A capping head of 8 kg rides on two vertical 20 mm shafts, 100 mm apart, that pass through a machine's deck. Each shaft needs a guide standing on the deck. Datum: the deck's surface and the shaft's axis.

- Deck: a reamed 25 mm hole, whose fit begins 1.5 below the surface, and four M6 threads on a 58 mm circle. An O-ring lies round the hole in a recess 30.4 across, to be covered.
- Inside: a linear ball bushing, 32 mm in diameter and 80 long, with a 32 x 7 mm wiper seal above it.
- Load: take the head's weight as acting 145 mm to one side of the shafts, 11.4 N m for the pair. Capping adds 20 N sideways on each shaft, at the head, which is then 412 mm above the deck.
- Stroke 50 mm, 27 times a minute.
- Liquid may run down the shaft from above.
- 80 a year.

Alignment of the two shafts matters most here, so pilot and bushing bore share one axis on a turned part. It is 304 stainless, because liquid runs over it.

A 24.95 mm pilot, 8 mm long, reaches 6.5 mm into the reamed hole. The 72 x 10 mm flange covers the O-ring's recess and takes four screws through 6.6 mm holes.

The body is 100 mm high and 44 mm across. Its 32 mm bore is 87 mm deep from the top, exactly bushing plus wiper, so the wiper closes the upper end. The wall there is 6 mm, and the screw heads still clear the body by 2 mm. Half of the 11.4 N m, spread over the 80 mm bushing, is a pair of about 71 N at its ends. Capping's 20 N acts 359 mm above the bushing's middle and adds up to 20 x (359 + 40) / 80 = 100 N at the upper end. That makes about 171 N, and a bushing of this size is rated for over 1000 N. Below the bushing a 21 mm bore passes the shaft and leaves a shoulder that carries the bushing.

The model, in build123d:

```python
"""Tower."""

import math
from build123d import *

CLEAR = {3: 3.4, 4: 4.5, 5: 5.5, 6: 6.6, 8: 9, 10: 11}
LEAD_IN = 0.5
PILOT_PLAY = 0.05
TOWER_D, TOWER_H, TOWER_FLANGE_D, TOWER_FLANGE_T, TOWER_PCD, TOWER_PILOT, TOWER_BORE = 44, 100, 72, 10, 58, (25, 8), 21
BUSHING_D = 32
BUSHING_L = 80
WIPER_T = 7


def polar(r, angle, centre=(0, 0)):
    return (centre[0] + r * math.cos(math.radians(angle)), centre[1] + r * math.sin(math.radians(angle)))


def circle_of(pcd, count, start=45, centre=(0, 0)):
    return [polar(pcd / 2, start + k * 360 / count, centre) for k in range(count)]


STAND = (Align.CENTER, Align.CENTER, Align.MIN)
CUT = Mode.SUBTRACT


def disc(d, z0, z1, at=(0, 0), mode=Mode.ADD):
    with Locations((*at, z0)):
        Cylinder(d / 2, z1 - z0, align=STAND, mode=mode)


def holes(d, places, depth=None):
    with Locations(*places):
        Hole(d / 2, depth)


def break_ends(part, *rims):
    """Lead-in chamfers on the round edges (diameter, z)."""
    round_edges = part.edges().filter_by(GeomType.CIRCLE)
    chamfer([e for e in round_edges for d, z in rims if abs(e.radius - d / 2) < 1e-3 and (e.arc_center - Vector(0, 0, z)).length < 1e-3], LEAD_IN)


pilot = TOWER_PILOT[0] - PILOT_PLAY
with BuildPart() as tower:
    disc(pilot, -TOWER_PILOT[1], 0)
    disc(TOWER_FLANGE_D, 0, TOWER_FLANGE_T)
    disc(TOWER_D, 0, TOWER_H)
    holes(TOWER_BORE, [(0, 0)])
    disc(BUSHING_D, TOWER_H - BUSHING_L - WIPER_T, TOWER_H, mode=CUT)
    break_ends(tower, (pilot, -TOWER_PILOT[1]), (TOWER_D, TOWER_H), (BUSHING_D, TOWER_H))
    holes(CLEAR[6], circle_of(TOWER_PCD, 4))

result = tower.part
```
